Used tips are pushed off a pipette by a thin steel sleeve that slides down inside the barrel. Wanted is the piece at the sleeve's lower end, which meets the tip. Heights count from the top of a seated tip.

- Tip collar: bore 5.2 mm, outside 6.8 mm.
- The piece rests 1 mm above the tip and travels 4 mm down.
- Sleeve: bore 10.2 mm, outside 11.15 mm, ending at 14.8 mm. It goes into the barrel from above, and its upper end cannot pass the barrel's 11.3 mm mouth.
- Barrel: ends at 15 mm, 13.3 mm across. The outside should run on from it.
- Inside stands a fixed cone: 4.75 mm across at 7 mm below the tip's top, widening evenly to 5.45 mm at 3 mm above it, 7 mm at 4.9 mm, 7.3 mm at 12 mm, then a 7.4 mm neck.
- It must survive a 45 N push along the axis.
- It is washed with isopropanol. We need 4,000 a year.

The sleeve can only enter from above, and this piece is wider than the barrel's mouth. So it is made separately and bonded on from below, by a spigot 5 mm long and 10.1 mm across. The sleeve's end bears on a shoulder beside the spigot, which keeps the ejecting force out of the bond.

The hole at the lower end is 5.75 mm. It clears the cone by 0.17 mm all round and still covers 0.5 mm of the collar's width. At 45 N on 10.4 mm² the pressure is 4.3 MPa, low for PEI, which also takes the isopropanol.

Outside, it narrows from 13.2 mm at the barrel to 8.8 mm. With the lower edge rounded by 0.7 mm, the flat face is still wider than the 6.8 mm collar. At rest 0.2 mm stays open to the barrel, so the two do not touch.

Injection moulding suits 4,000 a year. The bore is straight for the first 1.3 mm, short enough to release without draft, and widens above that, so one core forms it and draws out through the spigot.

CAD program (FreeCAD, mm):

```python
"""Ejector nose.

The solid's heights count from its lower face, which rests 1 mm above the top of the seated tip.
NOSE_Z, BARREL_Z and SLEEVE_Z count from the tip's lower end, 50 mm below its top.
"""

import FreeCAD as App
import Part
from FreeCAD import Vector

TIP_L = 50
CONE_D = 4.75
NOSE_Z = TIP_L + 1
BARREL_Z = 65
NOSE_R = 4.4
WAIST_R = 6.65
NOSE_GAP = 0.2
NOSE_SPIGOT = 5
SLEEVE_BORE = 10.2
SLEEVE_Z = BARREL_Z - NOSE_GAP


def turned(*profile):
    """A solid of revolution about Z through (radius, height) points."""
    points = [Vector(r, 0, z) for r, z in profile]
    face = Part.Face(Part.makePolygon(points + points[:1]))
    return face.revolve(Vector(0, 0, 0), Vector(0, 0, 1), 360)


top, seat, hole = SLEEVE_Z - NOSE_Z, SLEEVE_BORE / 2 - 0.04, CONE_D / 2 + 0.5
nose = turned((hole, 0), (NOSE_R, 0), (WAIST_R - 0.05, top - 0.15), (WAIST_R - 0.15, top), (seat, top), (seat - 0.05, top + NOSE_SPIGOT), (3.95, top + NOSE_SPIGOT),
              (3.8, 4), (3.3, 1.3), (hole, 1.3))
rim = [e for e in nose.Edges
       if isinstance(e.Curve, Part.Circle) and abs(e.CenterOfMass.z) < 1e-4 and abs(e.Curve.Radius - NOSE_R) < 1e-4]
nose = nose.makeFillet(0.7, rim)

result = nose
Part.show(result)
```
